A robot's front covers must come off from outside with a screwdriver, yet sit level with the rear covers along the side seams. Small lugs inside the seam do this.

Datum: the middle of the seam, a 1.5 mm gap, on the covers' inner faces.

- Both covers are 3 mm ABS. Their inner faces are bowed to 1,397 mm radius in plan and fall away 2.5° on each side of the seam.
- The lug stays with the front cover; the rear cover slides over its free end.
- An M4 screw enters through the rear cover, 12 mm behind the seam, and must hold without anyone reaching inside.
- Another fitting begins 16 mm above the lug's middle.
- Load: 50 N pull on each lug.
- 480 a year.

The lug has to become part of an ABS cover, so I print it solid in ABS and solvent-bond it. A moulded lug would need a tool, which 480 small parts a year hardly repay.

It is 46 mm long, 20 high and 8 thick, with half its length on each side of the seam. The front cover ends 0.75 mm short of the seam's middle, so the bond covers 22.25 × 20 = 445 mm². The screw pulls 23.9 mm from its centre, so 50 N peels it with at most 50/445 + 50 × 23.9/(20 × 22.25²/6) = 0.8 MPa. Its outer face follows both covers' curves and the crease between them, which brings the skins level.

The free end is bevelled 1.8 mm over its last 3.3 mm, which puts its tip 3 mm inside the crease, so the rear cover rides over it.

A 4.5 mm hole takes the screw. Behind it a hexagonal pocket, 7.2 mm across flats, keeps an M4 lock nut from turning. The pocket is open behind, so the nut is glued in by its flats, with the thread kept clean; loose, it would be pushed out by the screw. The 4 mm floor between nut and cover carries the clamping force.

The part in CadQuery (millimetres):

```python
"""Seam lug."""

import math
import cadquery as cq

UP = (0, 0, 1)
CLEAR = {3: 3.4, 4: 4.5, 5: 5.5, 6: 6.6, 8: 9}
SIDE_R = 1400
SHELL_T = 3
SHELL_DRAFT = 2.5  # the halves meet at the sides in a faint crease
WRAP_T = 4
SEAM_LUG, LUG_SCREW_Y, LUG_FLOOR, LOCK_NUT = (46, 8, 20), 12, 4, (4, 7, 3.2, 1.8)  # the front covers are screwed on from outside, just behind the side seams


SHELL_FLANK = (SIDE_R - SHELL_T, SHELL_DRAFT)


def lug_seat(radius, slant):
    """Where the screw enters a lug's bowed face, with z outward."""
    start = math.radians(slant)
    a = math.asin(math.sin(start) + LUG_SCREW_Y / radius)
    return cq.Plane(
        origin=(radius * (math.cos(a) - math.cos(start)), LUG_SCREW_Y, 0),
        xDir=UP,
        normal=(math.cos(a), math.sin(a), 0),
    )


def screw_hole(seat):
    return cq.Workplane(seat).circle(CLEAR[4] / 2).extrude(2 * WRAP_T, both=True)


def seam_lug(radius, slant):
    """One wing is bonded inside a front cover's flank. The other slides behind the rear cover, and a screw through that draws a lock nut onto the floor of its pocket."""
    (length, t, h), a = SEAM_LUG, math.radians(slant)
    lug = (
        cq.Workplane("XY")
        .polyline([(0, -length / 2), (0, length / 2 - 5), (-3, length / 2), (-t, length / 2), (-t, -length / 2)])
        .close()
        .extrude(h / 2, both=True)
    )
    for k in (-1, 1):
        bow = (
            cq.Workplane("XY")
            .moveTo(-radius * math.cos(a), k * radius * math.sin(a))
            .circle(radius)
            .extrude(h, both=True)
        )
        lug = lug.intersect(bow)

    seat = lug_seat(radius, slant)
    floor = cq.Plane(origin=seat.toWorldCoords((0, 0, -LUG_FLOOR)), xDir=UP, normal=seat.zDir)
    pocket = (
        cq.Workplane(floor)
        .polygon(6, (LOCK_NUT[1] + 0.2) / math.cos(math.pi / 6))
        .extrude(-t)
    )
    return lug.cut(screw_hole(seat)).cut(pocket)


result = seam_lug(*SHELL_FLANK)
```
